Behind each digit of a hand exoskeleton stands a drive support, which a therapist loosens, slides and locks again for every patient. Its two M3 screws need threads on the far side of the platform.

- The platform is 3 mm aluminium, and its far face may be hollow with a radius of 212 mm.
- The screws stand 7 mm apart along a slot 3.4 mm wide, and slide 12 mm in it.
- They reach 3 mm past the platform.
- Free depth there: 4 mm.
- When locked, the support must not slip under 22 N along the slot.
- The threads are used often, and the screws are never taken right out.
- It must not rust when wiped.

500 a year.

Threads that are turned for every patient would soon wear in aluminium, so I put them in a loose steel plate that travels with the screws. One plate for both screws also stops itself from turning, which two single nuts would not do.

It is 3 mm thick, which uses all the screw that comes through: six turns of M3. Round-ended, it measures 14 x 7 mm and laps the slot by 1.8 mm on each side. Under the hollow face it bears on its edges, on both sides of the slot.

At a friction of 0.15, holding 22 N takes a clamping force of 150 N, or 75 N a screw. An M3 gives that with light tightening.

The outline is laser-cut from S235 sheet, the threads are drilled and tapped in a jig, and zinc plating keeps off rust.

The part in FreeCAD (millimetres):

```python
"""Nut plate. Slides under the platform with its rear support, and takes both of its screws."""

import FreeCAD as App
import Part
from FreeCAD import Vector

M3 = 3
SUPPORT_SCREWS = (-19, -12)
NUT_PLATE_W = 7
NUT_PLATE_T = 3


def nut_plate_outline():
    x0, x1 = SUPPORT_SCREWS
    r = NUT_PLATE_W / 2
    return Part.Wire([
        Part.LineSegment(Vector(x0, -r, 0), Vector(x1, -r, 0)).toShape(),
        Part.Arc(Vector(x1, -r, 0), Vector(x1 + r, 0, 0), Vector(x1, r, 0)).toShape(),
        Part.LineSegment(Vector(x1, r, 0), Vector(x0, r, 0)).toShape(),
        Part.Arc(Vector(x0, r, 0), Vector(x0 - r, 0, 0), Vector(x0, -r, 0)).toShape(),
    ])


part = Part.Face(nut_plate_outline()).extrude(Vector(0, 0, NUT_PLATE_T))
for x in SUPPORT_SCREWS:
    part = part.cut(Part.makeCylinder(M3 / 2, NUT_PLATE_T + 2, Vector(x, 0, -1)))

result = part
Part.show(result)
```
